A robot's tool shaft rises and sinks 180 mm through a moulded plastic neck, with a loose 5 mm cable hanging into its hollow top. This part finishes the neck's mouth, so that the cable does not rub on the moulded edge.

The datum is the neck's upper rim. The neck is 49.2 mm outside there, widens downward by 2.5° a side, and is 43.2 mm inside. A collar of 39.5 mm on the shaft passes through at every stroke and must not touch. A separate elastic band holds the part from outside, over its lower 10 mm. Nothing limits the room above or around. One per robot, 1,500 a year.

The bore lies between two limits: smaller than the neck's 43.2 mm, so that the cable meets this part first, and larger than the 39.5 mm collar. At 42 mm it covers the moulded edge by 0.6 mm all round and clears the collar by 1.25.

It is a plain ring, turned from acetal tube. Acetal is slippery and does not wear the cable's jacket, and a lathe needs no mould for so simple a shape.

A counterbore of 50 mm, 4 deep, drops over the neck and centres the ring, which rests on the rim. The outside is 58 mm and the height 15, which gives the band a straight cylinder to grip and leaves 5 mm above it. The upper edges have chamfers, 1 mm inside and 2 mm outside, where the cable bends over them.

CAD program (build123d, mm):

```python
"""Neck cap. z = 0 at its lower end, 4 below the neck's rim; NECK_TOP, NECK_CAP_LOW and NECK_CAP_TOP are heights above the robot's foot."""

import math
from build123d import *

STANDS = (Align.CENTER, Align.CENTER, Align.MIN)
PITCH = {3: 0.5, 4: 0.7, 5: 0.8, 6: 1.0, 8: 1.25, 10: 1.5}
TAP_DRILL = {3: 2.5, 4: 3.3, 5: 4.2, 6: 5.0, 8: 6.8, 10: 8.5}
NECK_TOP = 584
NECK_CAP_R, NECK_CAP_LOW, NECK_CAP_TOP, NECK_CAP_BORE = 29, 580, 595, 42


def outline(profile):
    """The corners of a turned section; a third number breaks that corner by a chamfer."""
    points = []
    for before, here, after in zip([profile[-1], *profile], profile, [*profile[1:], profile[0]]):
        if len(here) == 2:
            points.append(here)
            continue
        for other in (before, after):
            share = here[2] / math.dist(here[:2], other[:2])
            points.append((here[0] + (other[0] - here[0]) * share, here[1] + (other[1] - here[1]) * share))
    return points


def turn(profile, mode=Mode.ADD):
    """Revolves a section of (radius, height) about z."""
    with BuildSketch(Plane.XZ) as section:
        Polygon(*outline(profile), align=None)
    revolve(section.sketch, Axis.Z, mode=mode)


def drill_depth(holes):
    """A blind thread or reamed hole is drilled deeper, for the tool's lead."""
    if holes.through or holes.kind in ("drilled", "sunk"):
        return holes.depth
    return holes.depth + (2 * PITCH[holes.d] if holes.kind == "tapped" else 1)


def core_drill(holes):
    return {"tapped": TAP_DRILL.get(holes.d), "reamed": holes.d - 0.2}.get(holes.kind, holes.d)


def drill(*table):
    for holes in table:
        with Locations(*(Plane(at, z_dir=holes.way).location for at in holes.at)):
            Cylinder(holes.d / 2, holes.depth, align=STANDS, mode=Mode.SUBTRACT)
            if drill_depth(holes) > holes.depth:
                Cylinder(core_drill(holes) / 2, drill_depth(holes), align=STANDS, mode=Mode.SUBTRACT)


def turned(profile, *holes):
    with BuildPart() as piece:
        turn(profile)
        drill(*holes)
    return piece.part


NECK_CAP = [(NECK_CAP_BORE / 2, NECK_TOP - NECK_CAP_LOW), (25, NECK_TOP - NECK_CAP_LOW), (25, 0, 0.3), (NECK_CAP_R, 0, 0.5),
            (NECK_CAP_R, NECK_CAP_TOP - NECK_CAP_LOW, 2), (NECK_CAP_BORE / 2, NECK_CAP_TOP - NECK_CAP_LOW, 1)]

result = turned(NECK_CAP)
```
